A cable support hooks on to the back of a patch panel, and a spring on each side has to press its arm down into the catch. Datum: the axis of a 2.5 mm pin where it leaves the back of the panel's face; y up, z to the rear. The spring goes over this pin and is clamped to the face by a riveted lug covering y ±7.5. A flange above has its underside at y 20.55 and reaches z 11.5.

The arm is a painted 1.5 mm plate on edge, 0.8 to 2.3 mm outboard of the pin. It slides in from the rear until its front is at z 3. Its top edge then rests at y 11.5. It rises 1.6 on the way in and out, and 2.3 at the very most. Press with at least 2 N at rest and no more than 8 N at 1.6 lift. Dry indoor use, 40,000 a year.

There are only 9 mm between arm and flange, so I fold a strip into a hairpin: a base on the pin, a limb along the flange, and a leg that comes back down at 40°. The arm's front edge meets this slope and lifts the leg by itself. The tip turns up again, so a rounded knee rides on the paint and not a cut edge.

The strip is stainless 301, 0.25 x 8 mm, stamped and folded on a multi-slide. Bends have an inside radius of 1.8 mm, about seven thicknesses, which hard strip can take along its length.

Free, the knee stands about 0.9 mm below the arm's resting height. I estimate 2.5 N at rest and 7 N at 1.6 mm lift. At the fold that is 7 × 8.6 / 0.083 mm³ ≈ 720 MPa before the curvature is counted. At the full 2.3 mm, I estimate up to 1,070 MPa against a tensile strength of 1,400. Force and set are to be tested.

CAD program (FreeCAD, mm):

```python
"""Latch spring. The origin is the brief's datum and y is up, but z points to the front: the spring reaches to the rear along -z."""

from math import cos, radians, sin, tan
import FreeCAD as App
import Part
from FreeCAD import Vector

POST_HOLE = 2.8
TALL_H = 26
FITTED_Y = -14.5
SPRING_T, SPRING_W, SPRING_R = 0.25, 8, 1.8
SPRING_Y, SPRING_FOLD, SPRING_SLOPE = (-6, 20.25), 16.8, 40  # ends of the base; corner of the fold, and the leg's angle
SPRING_TIP, SPRING_RISE, PRELOAD = 2.2, 20, 1
KNEE_Y = FITTED_Y + TALL_H - PRELOAD
KNEE_Z = (SPRING_Y[1] - KNEE_Y) / tan(radians(SPRING_SLOPE)) - SPRING_FOLD
SPRING_LINE = [(SPRING_Y[0], -SPRING_T / 2), (SPRING_Y[1], -SPRING_T / 2), (SPRING_Y[1], -SPRING_FOLD), (KNEE_Y, KNEE_Z),
               (KNEE_Y + SPRING_TIP * sin(radians(SPRING_RISE)), KNEE_Z + SPRING_TIP * cos(radians(SPRING_RISE)))]


def bent(line, t, radius):
    """Section of a sheet about its middle line, whose bends all turn clockwise."""
    points = [Vector(0, y, z) for y, z in line]
    normals = [Vector(0, a.z - b.z, b.y - a.y).normalize() for a, b in zip(points, points[1:])]
    bends = [(p - (m + n) * ((radius + t / 2) / (1 + m.dot(n))), m, n)
             for p, m, n in zip(points[1:-1], normals, normals[1:])]

    start = points[0] + normals[0] * (t / 2)
    last = start
    edges = []

    # outside of the bends, out to the tip
    r = radius + t
    for centre, m, n in bends:
        p, q = centre + m * r, centre + n * r
        edges.append(Part.LineSegment(last, p).toShape())
        edges.append(Part.Arc(p, centre + (m + n).normalize() * r, q).toShape())
        last = q
    for p in (points[-1] + normals[-1] * (t / 2), points[-1] - normals[-1] * (t / 2)):
        edges.append(Part.LineSegment(last, p).toShape())
        last = p

    # inside of the bends, back to the start
    for centre, m, n in reversed(bends):
        p, q = centre + n * radius, centre + m * radius
        edges.append(Part.LineSegment(last, p).toShape())
        edges.append(Part.Arc(p, centre + (m + n).normalize() * radius, q).toShape())
        last = q
    end = points[0] - normals[0] * (t / 2)
    edges.append(Part.LineSegment(last, end).toShape())
    edges.append(Part.LineSegment(end, start).toShape())
    return Part.Face(Part.Wire(edges))


spring = bent(SPRING_LINE, SPRING_T, SPRING_R).extrude(Vector(SPRING_W, 0, 0))
spring.translate(Vector(-SPRING_W / 2, 0, 0))
spring = spring.cut(Part.makeCylinder(POST_HOLE / 2, 4 * SPRING_T, Vector(0, 0, -2 * SPRING_T)))

result = spring
Part.show(result)
```
